The frame round a robot's advertising screen, on a given curved front surface. x is forward from the drive axle, z up from the floor.

- Screen: front face x 164, outside 255 x 430 mm, lit area 230 x 410 mm, centred at z 646.
- Cover glass: 246 x 426 x 1.5 mm, curved to the surface, on 1 mm tape, flush outside.
- Screen carrier: front face x 133, 4.5 mm holes at y ±133, z 470 and 830; screws from behind.
- The body shell, 3 mm thick, borders it below z 381 and down both sides. A crossbar of the shell reaches both side edges from z 568 to 612. The face frame starts at z 866 and is fitted afterwards.

No light may leak from the screen's edge into the body, no seam may gape, and no mark may show. The screen warms it by some 30 degrees. Annual need: 4,000.

Heat from the screen and long thin sides point to PC-ABS, moulded with a 3 mm wall and drawn forward.

The glass lies in a rebate 2.5 mm deep, the thickness of pane and tape, on a 2.1 mm ledge. There is 1 mm of room all round it. Over 426 mm, a change of 30 degrees moves the plastic about 0.8 mm against the glass. The tape gives, and the room keeps the pane free when the bezel shrinks.

The bezel itself, 484 mm high, grows by about 1.05 mm: some 0.5 mm up and 0.6 mm down from the middle of its screws. Seams of 0.2 mm, as at its sides, would jam at its two ends by up to 0.4 mm and could push the side seams open. The end seams are therefore 1 mm wide: the heat takes up to 0.6 mm, and 0.4 mm is left for the scatter of so long a moulding.

The window is 232 x 412 mm, 1 mm clear of the lit area. A thin wall runs back from it to 0.5 mm before the screen and stops most stray light. The 0.5 mm slot alone would still let some into the body. A black foam strip, 3 mm wide and 1 mm thick, closes it: it is stuck on the screen's rim from the window's edge outward, where the wall presses it to half.

Four bosses take screws from behind. Tongues down both sides reach behind the shell's edge and keep the seams closed. Two more, 16 mm wide, stand at the top and bottom; the gates are in their tips, where the neighbours cover them.

Other marks need hiding. The plastic from the two gates meets halfway up both sides and leaves weld lines beside the glass. The bosses' holes run right to the wall, with their ends slanted along it so that they do not thin it. If they stopped 1.5 mm short, solid roots, 8.6 mm thick, would leave plain sink marks; the rings round the holes, nearly 3 mm thick, still sink a little. The mould's outer face therefore has a fine spark-eroded texture, which hides the weld lines and what is left of the sinks.

The model, in FreeCAD, without the foam strip and the texture:

```python
"""Display bezel. Its outer face takes a fine spark-eroded texture from the mould."""

import math
import FreeCAD as App
import Part
from FreeCAD import Vector

WALL = 3
GAP = 0.2  # between two shells
END_GAP = 1  # above and below the bezel, which grows by up to 0.6 at each end when warm
BEZEL_TONGUE = [(-10, 0.1), (5, 0.45), (5, 1.6), (-10, 2.1)]
GATE_TONGUE, GATE_TONGUE_W = [(-5, 2), (0, 2), (0, 3.3), (4, 3.3), (4, 5.7), (-2, 5.7), (-5, 3)], 16
BODY = [(180, 0, 212, 214, -210, 2, 2, 2), (250, 0, 212, 217, -209, 2, 2, 2), (320, 0, 209, 215, -207, 2.05, 2, 2),
        (400, 16, 201, 208, -198, 2.35, 2, 2), (500, 41, 191, 200, -184, 2.8, 2.05, 2.1), (620, 60, 181, 195, -166, 3.1, 2.15, 2.3),
        (740, 73, 172, 195, -152, 3.2, 2.25, 2.5), (840, 77, 164, 199, -141, 3.4, 2.35, 2.7), (910, 73, 157, 205, -131, 3.8, 2.6, 2.8),
        (980, 62, 150, 213, -124, 4.3, 3.4, 3), (1060, 48, 143, 220, -117, 4.5, 3.6, 3.2), (1130, 38, 137, 226, -111, 4.5, 3.6, 3.3)]
CROWN = [(-150, 1080, 1124, 2.5), (-70, 1034, 1090, 2.5), (-10, 1014, 1089, 2.5), (36, 1017, 1102, 2.5), (90, 1020, 1099, 3.2), (200, 1020, 1088, 3.4)]
BEZEL_EDGE = [(250, 378), (212, 380), (190, 386), (172, 402), (162, 430), (158, 480), (157, 600), (156, 740), (157, 860), (159, 915),
              (157, 955), (148, 985), (130, 1014), (105, 1043), (74, 1074), (40, 1108), (15, 1133)]
BEZEL_FOOT, CHIN_Z = 380.7, 866  # the lower edge of the shell's opening, and where the face bezel starts
BEZEL_ENDS = [(BEZEL_FOOT + END_GAP - GAP, -1), (CHIN_Z - END_GAP, 1)]  # the display bezel's: z, and the way out of it
HEAD_FLAT_Z, HEAD_STEP_X = 1071, 7
WINDOW_W, WINDOW_H, DISPLAY_Z = 232, 412, 646  # round the 18.5 inch screen
GLASS_T = 1.5
GLASS_LAP = 7
GLASS_ROOM, TAPE_T, LEDGE_T = 1, 1, 2.1  # the panes lie on foam tape, with room all round for the bezels to shrink and grow
GLASS_SEAT = GLASS_T + TAPE_T
CARRIER_X, CARRIER_T = 130, 3
CARRIER_FACE = CARRIER_X + CARRIER_T
PANEL, PANEL_X = (11, 255, 430), 153
BOSS_D, PILOT, PILOT_DEPTH = 7.5, 3.5, 34  # for thread-forming screws 4.2
SIDES = (1, -1)


def pairs(*points):
    """Points (y, z) and their twins on the right."""
    return [(side * y, z) for y, z in points for side in SIDES]


BEZEL_BOSSES = pairs((133, 470), (133, 830))


def curve(rows):
    """A fair curve through the rows of a table: gives the other columns at any value of the first."""
    xs, last = [r[0] for r in rows], len(rows) - 1
    steps = [b - a for a, b in zip(xs, xs[1:])]
    columns = []
    for ys in list(zip(*rows))[1:]:
        lower, right, bend = ([0.0] * (last + 1) for _ in range(3))
        for k in range(1, last):
            pivot = 2 * (steps[k - 1] + steps[k]) - steps[k - 1] * lower[k - 1]
            turn = (ys[k + 1] - ys[k]) / steps[k] - (ys[k] - ys[k - 1]) / steps[k - 1]
            lower[k], right[k] = steps[k] / pivot, (6 * turn - steps[k - 1] * right[k - 1]) / pivot
        for k in range(last - 1, 0, -1):
            bend[k] = right[k] - lower[k] * bend[k + 1]
        columns.append((ys, bend))

    def at(x):
        k = min(max(sum(start <= x for start in xs) - 1, 0), last - 1)
        t = (x - xs[k]) / steps[k]
        a, b = (((1 - t) ** 3 - 1 + t) * steps[k] ** 2 / 6, (t ** 3 - t) * steps[k] ** 2 / 6)
        return [(1 - t) * ys[k] + t * ys[k + 1] + a * m[k] + b * m[k + 1] for ys, m in columns]
    return at


def by_length(rows):
    """A curve through rows that begin with x and z, by the length along it, and that length."""
    run = [0]
    for a, b in zip(rows, rows[1:]):
        run.append(run[-1] + math.dist(a[:2], b[:2]))
    return curve([(s, *r) for s, r in zip(run, rows)]), run[-1]


def blend(a, b, reach):
    """The greater of a and b, with the corner between them rounded."""
    return max(a, b) + (max(reach - abs(a - b), 0) / reach) ** 3 * reach / 6


body_at, crown_at = curve(BODY), curve(CROWN)
bezel_at, BEZEL_LENGTH = by_length(BEZEL_EDGE)


def girth(x, y, z):
    """1 on the body's level section at z, less inside it."""
    mid, half, front, rear, across, fore, aft = body_at(z)
    return abs(y / half) ** across + (((x - mid) / (front - mid)) ** fore if x > mid else ((mid - x) / (mid - rear)) ** aft)


def beyond_body(x, y, z):
    """About how far a point lies outside the body's side."""
    power = 1 / body_at(z)[4]
    here = girth(x, y, z) ** power
    return (here - 1) / max(math.hypot(girth(x + 1, y, z) ** power - here, girth(x, abs(y) + 1, z) ** power - here), 0.003)


def beyond_head(x, y, z):
    """The body closed by its crown, with the flat for the sensor disc scooped out of it."""
    shoulder, top, fullness = crown_at(x)
    crown = (girth(x, y, z) + (max(z - shoulder, 0) / (top - shoulder)) ** fullness - 1) * 40
    step = x - HEAD_STEP_X + 14 * (y / 100) ** 4
    return blend(crown, z - HEAD_FLAT_Z - 1.1 * blend(step, 0, 16), 10)


def meet(beyond, inside, outside):
    """Where the line between two points passes through a skin."""
    for _ in range(20):
        middle = [(p + q) / 2 for p, q in zip(inside, outside)]
        inside, outside = (middle, outside) if beyond(*middle) < 0 else (inside, middle)
    return Vector(*middle)


def fan(hub, angles):
    """A level section through the skin, from the right side over the front to the left."""
    ways = [(math.cos(a), math.sin(a), 0) for a in map(math.radians, angles)]
    return [meet(beyond_head, hub, [h + 340 * w for h, w in zip(hub, way)]) for way in ways]


def span(reach, count):
    return [reach * (2 * k / (count - 1) - 1) for k in range(count)]


# The sections of the front skin, as rows of points, and the point that each row lies round
HUBS = [(body_at(z)[0] - 25, 0, z) for z in range(185, 1026, 30)]
NET = [fan(hub, span(88, 37)) for hub in HUBS]


def surface(rows):
    sections = []
    for row in rows:
        spline = Part.BSplineCurve()
        spline.interpolate(Points=row, Parameters=[float(k) for k in range(len(row))])
        sections.append(Part.Wire([spline.toShape()]))
    return Part.makeLoft(sections, False, False, False, 8).Faces[0]


def sunk(depth):
    """The skin's surface, so far under its outside."""
    out = []
    for i, row in enumerate(NET):
        out.append([])
        for j, point in enumerate(row):
            along = NET[min(i + 1, len(NET) - 1)][j] - NET[max(i - 1, 0)][j]
            across = row[min(j + 1, len(row) - 1)] - row[max(j - 1, 0)]
            out[-1].append(point - across.cross(along).normalize() * depth)
    return surface(out)


def between(outer, inner):
    sides = [Part.makeRuledSurface(a, b) for a, b in zip(outer.Edges, inner.Edges)]
    skin = Part.makeCompound([outer, inner, *sides])
    skin.sewShape()
    solid = Part.makeSolid(skin)
    if not solid.isValid():
        solid.fix(1e-7, 1e-7, 1e-7)
    return solid


def shell(outer=0, inner=WALL):
    """The wall between two depths under the skin."""
    return between(sunk(outer), sunk(inner))


def filled(depth=WALL / 2):
    """The room under the skin, from that depth inward: bosses and ribs are cut off to it."""
    core = [[Vector(*hub) + (p - Vector(*hub)) * 0.05 for p in row[::2]] for row, hub in zip(NET, HUBS)]
    return between(sunk(depth), surface(core))


def before_bezel(reach=300):
    """A side view drawn right across the robot: a fair curve, closed by straight lines over the corners."""
    points = []
    for k in range(57):
        x, z = bezel_at(BEZEL_LENGTH * k / 56)
        points.append(Vector(x, -reach, z))
    edges = []
    for k in range(0, len(points) - 1, 7):
        spline = Part.BSplineCurve()
        spline.interpolate(points[k:k + 8])
        edges.append(spline.toShape())
    corners = [Vector(points[-1].x, -reach, 1200), Vector(300, -reach, 1200), Vector(300, -reach, points[0].z)]
    edges += Part.makePolygon([points[-1], *corners, points[0]]).Edges
    return Part.Face(Part.Wire(edges)).extrude(Vector(0, 2 * reach, 0))


def peg(at, way, diameter, length, draft=1):
    """A round post that grows thicker along its way."""
    return Part.makeCone(diameter / 2, diameter / 2 + length * math.tan(math.radians(draft)), length, at, way)


def pilot(at, way, depth, diameter=PILOT):
    """The cored hole for a thread-forming screw."""
    return peg(at, way, diameter, min(depth, PILOT_DEPTH), -0.55)


def screw_boss(at, way, length):
    """A boss from its end face to the skin so far away. Its hole runs on to the wall, which closes it."""
    return peg(at, way, BOSS_D, length + 12).cut(pilot(at, way, length))


def skin_x(y, z):
    return meet(beyond_head, (60, y, z), (260, y, z)).x


def rounded_rectangle(x, width, height, radius, mid_z):
    """A wire square to the x axis."""
    arcs = []
    for k, (side, up) in enumerate([(1, 1), (-1, 1), (-1, -1), (1, -1)]):
        y, z = side * (width / 2 - radius), mid_z + up * (height / 2 - radius)
        turns = [math.radians(90 * k + a) for a in (0, 45, 90)]
        arcs.append([Vector(x, y + radius * math.cos(a), z + radius * math.sin(a)) for a in turns])
    edges = []
    for k, arc in enumerate(arcs):
        edges.append(Part.Arc(*arc).toShape())
        edges.append(Part.makeLine(arc[2], arcs[(k + 1) % 4][0]))
    return Part.Wire(edges)


def pad(start_x, sizes):
    """A loft through rounded rectangles (distance from start_x, width, height, radius, z of the middle)."""
    return Part.makeLoft([rounded_rectangle(start_x + over, *size) for over, *size in sizes], True, True)


def lap(section, way, edge):
    """A tongue or a rebate that points that way. edge: points of the seam, each with its way inward."""
    wires = []
    for at, inward in edge:
        points = [at + way * past + inward * depth for past, depth in section]
        wires.append(Part.makePolygon(points + points[:1]))
    return Part.makeLoft(wires, True, False, False, 8)


def flank(side, points, depth=0):
    """An edge on the body's side, through points (x, z), so far under the skin."""
    under = lambda *point: beyond_body(*point) + depth
    return [(meet(under, (x, side * 20, z), (x, side * 250, z)), Vector(0, -side, 0)) for x, z in points]


def evenly(start, end, count):
    return [start + (end - start) * k / (count - 1) for k in range(count)]


def bezel_tongues(*spans):
    """They stand inside the edge of the front shell's opening, between those heights."""
    edge_x = curve([(z, x - GAP) for x, z in map(bezel_at, range(150, 720, 10))])
    return [lap(BEZEL_TONGUE, Vector(-1, 0, 0), flank(side, [(*edge_x(z), z) for z in evenly(*ends, 6)], WALL)) for ends in spans for side in SIDES]


def bezel_view():
    window = Part.makeBox(300, 600, CHIN_Z - END_GAP - BEZEL_FOOT, Vector(0, -300, BEZEL_FOOT))
    return before_bezel().translated(Vector(0, 0, END_GAP - GAP)).common(window)


def glass_outline(grow=0.0):
    return pad(150, [(x, WINDOW_W + 2 * (GLASS_LAP + grow), WINDOW_H + 2 * (GLASS_LAP + grow), max(4 + grow, 3), DISPLAY_Z) for x in (0, 80)])


def shroud():
    """A wall round the screen, from the bezel back to the foam strip on the flat panel."""
    return pad(PANEL_X + PANEL[0] + 0.5, [(x, WINDOW_W + 2.6 + 0.04 * x, WINDOW_H + 2.6 + 0.04 * x, 3.3, DISPLAY_Z) for x in (0, 55)])


def shroud_opening():
    return pad(PANEL_X + PANEL[0] + 0.5, [(x, WINDOW_W + 0.018 * x, WINDOW_H + 0.018 * x, 2, DISPLAY_Z) for x in (0, 60)])


def gate_tongues():
    """They reach behind the front shell and the face bezel. The gates are in their tips, clear of both seams."""
    return [lap(GATE_TONGUE, Vector(0, 0, way), [(Vector(skin_x(0, z), side * GATE_TONGUE_W / 2, z), Vector(-1, 0, 0)) for side in SIDES]) for z, way in BEZEL_ENDS]


bezel = shell().common(bezel_view())
bosses = [screw_boss(Vector(CARRIER_FACE, y, z), Vector(1, 0, 0), skin_x(y, z) - CARRIER_FACE - 1) for y, z in BEZEL_BOSSES]
bezel = bezel.fuse(shell(2, GLASS_SEAT + LEDGE_T).common(glass_outline(GLASS_ROOM + 2)))
room = filled(2.75)
bezel = bezel.fuse([part.common(room) for part in [shroud(), *bosses, *bezel_tongues((482, 562), (618, 818))]])
bezel = bezel.fuse(gate_tongues())
bezel = bezel.cut(shroud_opening())
bezel = bezel.cut(shell(-2, GLASS_SEAT).common(glass_outline(GLASS_ROOM)))

result = bezel.removeSplitter()
Part.show(result)
```
